Front of a robot's chest cage. It guards the battery and the electronics above it, lets their heat out, and comes off whenever the battery is changed.

Heights are from the pelvis top, x from the middle, y to the rear:
- The cage runs from height 72 to 360.
- Deck edges take M3 screws at heights 94 and 353, at x ±126.7, y -87.9, on faces turned 28 degrees outward. The upper deck takes two more at x ±64, facing forward, through a plate whose front is at y -113.
- The battery is 135 mm wide, with its front at y -111. Two straps, 10 mm wide and 1.2 thick, cross it at heights 129 and 169.
- The side walls' front edges are at y -60.5, x 154 to 160.

Fingers and knocks are the only loads. Ten a year.

One sheet can cover front and corners, so there are no seams to screw together: 2 mm 5052, laser-cut and folded four times on the brake.

The flat middle is 160 mm wide with its outer face at y -115, which leaves 2 mm before the battery and room for the straps. Panels of 63 mm at 28 degrees lie on the deck edges, and last ones of 33 mm at 45 degrees close on the side walls.

Six slots, 138 x 27 mm, let air through: about 21,000 mm² in all. Their pitch is 40.5 mm, so the bars between them are 13.5 high and two of them cover the straps. Tall slots and rows of 21 mm holes open the side panels.

Six M3 screws hold the plate, so it comes off quickly. Further M3 holes are spare.

The model, in CadQuery:

```python
"""Chest plate."""

from math import atan2, cos, degrees, dist, radians, sin
import cadquery as cq

CLEAR = {3: 3.4}  # ISO 273
CAGE_Z, SHEET_T, BEND_R = (72, 360), 2, 2
CHEST_Y, CHEST_FLAT, CHEST_FOLDS = -115, 80, ((63, 28), (33, 45))  # length and angle of each panel beside the flat
DECK_Z = 91
TOP_DECK_Z = 350
DECK_T = 6
SLOT_PITCH, SLOT_TOP, SLOT_SIZE = 40.5, 311, (138, 27)


def polar(r, angle, centre=(0, 0)):
    return centre[0] + r * cos(radians(angle)), centre[1] + r * sin(radians(angle))


def fold_line(y, flat, folds):
    """Plan of a bent sheet's outer face, from its middle to its left edge."""
    points = [(0, y), (flat, y)]
    for length, angle in folds:
        points.append(polar(length, angle, points[-1]))
    return points


def inset(points, by):
    """The line that runs `by` to the left of an open one."""
    ways = [degrees(atan2(b[1] - a[1], b[0] - a[0])) for a, b in zip(points, points[1:])]
    return [
        polar(by / cos(radians(after - before) / 2), (before + after) / 2 + 90, p)
        for p, before, after in zip(points, ways[:1] + ways, ways + ways[-1:])
    ]


def upright_at(points):
    """Picks the edges whose centres lie over the points in plan."""
    return lambda e: any(dist((e.Center().x, e.Center().y), p) < 0.01 for p in points)


CHEST_HALF = fold_line(CHEST_Y, CHEST_FLAT, CHEST_FOLDS)


def whole(half):
    return [*((-x, y) for x, y in half[:0:-1]), *half[1:]]


def panel(k, s):
    """Workplane on the outer face of panel k, right (s = 1) or left (s = -1): x runs from the fold, y is up."""
    x0, y0 = CHEST_HALF[k]
    angle = radians(s * CHEST_FOLDS[k - 1][1])
    return cq.Workplane(
        cq.Plane(origin=(s * x0, y0, 0), xDir=(cos(angle), sin(angle), 0), normal=(sin(angle), -cos(angle), 0))
    )


DECK_MID, TOP_DECK_MID = DECK_Z + DECK_T / 2, TOP_DECK_Z + DECK_T / 2

# Bent sheet
outer = whole(CHEST_HALF)
inner = inset(outer, SHEET_T)
part = (
    cq.Workplane("XY", origin=(0, 0, CAGE_Z[0]))
    .polyline(outer + inner[::-1])
    .close()
    .extrude(CAGE_Z[1] - CAGE_Z[0])
)
part = part.edges("|Z").filter(upright_at(outer[1:-1])).fillet(BEND_R + SHEET_T)
part = part.edges("|Z").filter(upright_at(inner[1:-1])).fillet(BEND_R)

# Slots and screw holes in the flat
front = cq.Workplane("XZ", origin=(0, CHEST_Y, 0))
part = part.cut(
    front.pushPoints([(0, SLOT_TOP - k * SLOT_PITCH) for k in range(6)])
    .slot2D(*SLOT_SIZE)
    .extrude(-SHEET_T)
)
flat_holes = [(64, TOP_DECK_MID), *((68, z) for z in (128, 210, 291, 335)), (63, 81)]
part = part.cut(
    front.pushPoints([(s * x, z) for s in (1, -1) for x, z in flat_holes] + [(0, 81), (0, TOP_DECK_MID)])
    .circle(CLEAR[3] / 2)
    .extrude(-SHEET_T)
)

# Slots, screw holes and round openings in the folded panels
for s in (1, -1):
    part = part.cut(
        panel(1, s).pushPoints([(s * 23, z) for z in (278, 139)]).slot2D(105, 27, 90).extrude(-SHEET_T)
    )
    part = part.cut(
        panel(1, s)
        .pushPoints([(s * 54, z) for z in (DECK_MID, 160, 224, 288, TOP_DECK_MID)])
        .circle(CLEAR[3] / 2)
        .extrude(-SHEET_T)
    )
    part = part.cut(
        panel(2, s)
        .pushPoints([(s * 18.5, 331 - 37.5 * k) for k in range(7)])
        .circle(21 / 2)
        .extrude(-SHEET_T)
    )

result = part
```
